The safety controller of a mobile robot has to sit above a moving suspension arm, in a rear corner. Make the shelf for it, 200 a year.

Three hexagonal posts, 17 mm across flats with M6 threads in level tops, stand at (0, 0), (88, 0) and (110, 156) mm; x points to the robot's end and y to its middle. A fourth post of the same hexagon bar rises past the shelf at (48, -20) to carry the robot's deck; keep clear of it. The controller weighs 0.5 kg, is 100 by 96 mm and centres on (51, 58), with M4 screws at (-5, 58) and (107, 58). A small cable bracket takes two M4 screws at (-11, 92) and (-11, 105). Cables climb to the controller's inner side between x = 54 and 95, at y = 120 and beyond; leave them room. The outer cover's inside face rounds the corner at 57 mm radius about (59, 7), then runs straight, 25° off the y axis toward larger x. Keep 10 mm from it.

Half a kilogram asks for little strength, so the outline and the threads decide this part. It is one flat piece of 6 mm aluminium, laser cut and tumbled. Six millimetres gives M4 more than eight turns of thread, so the controller and the bracket screw straight in without nuts, which nobody could reach above the arm.

The shelf is L-shaped. The main field carries the controller and ends at y = 113, short of the rising cables. A leg 22 mm wide, starting at x = 99, passes beside them to the third post. Without the leg the shelf would hang on two posts in one line and rock. The outer corner is cut in two slants that follow the cover and stay about 13 mm or more inside it. The outer edge, at y = -9, clears the deck's post by 2.5 mm if a flat faces it and by 1.2 mm if a corner does. The post holes are 6.6 mm for M6, which takes up the posts' scatter. Corners are rounded 5 mm.

CAD program (OpenSCAD, mm):

```openscad
// Relay shelf, in the robot's coordinates: the brief's (0, 0) lies at (264, -270), and the axes point the same way.
//
// The brief's safety controller is the "Safety relay" here; "Controller" is another unit.

$fn = 96;

eps = 0.01;
CLEAR_6 = 6.6;

MOUNT_T = 6;
RELAY_POSTS = [[264, -270], [352, -270], [374, -114]];
RELAY_SHELF = [[240, -279], [364, -279], [378, -245], [385, -200], [385, -103], [363, -103], [363, -157], [240, -157]];  // over the left rear rocker
SAFETY_RELAY_XY = [315, -212];
SAFETY_RELAY_REACH = 56;
REST_SCREWS = [[253, -165], [253, -178]];

module holes(d, z0, z1, places = [[0, 0]]) {
    for (p = places)
        translate([p[0], p[1], z0 - eps])
            cylinder(d = d, h = z1 - z0 + 2 * eps);
}

module outline(points, radius) {
    // outer corners
    offset(r = radius) offset(delta = -radius)
        // inner corners
        offset(r = -radius) offset(delta = radius)
            polygon(points);
}

function ears(centre, reach) = [for (side = [1, -1]) centre + [side * reach, 0]];

RELAY_SHELF_THREADS = concat(ears(SAFETY_RELAY_XY, SAFETY_RELAY_REACH), REST_SCREWS);

difference() {
    linear_extrude(MOUNT_T) outline(RELAY_SHELF, 5);
    holes(CLEAR_6, 0, MOUNT_T, RELAY_POSTS);
    holes(4, 0, MOUNT_T, RELAY_SHELF_THREADS);
}
```
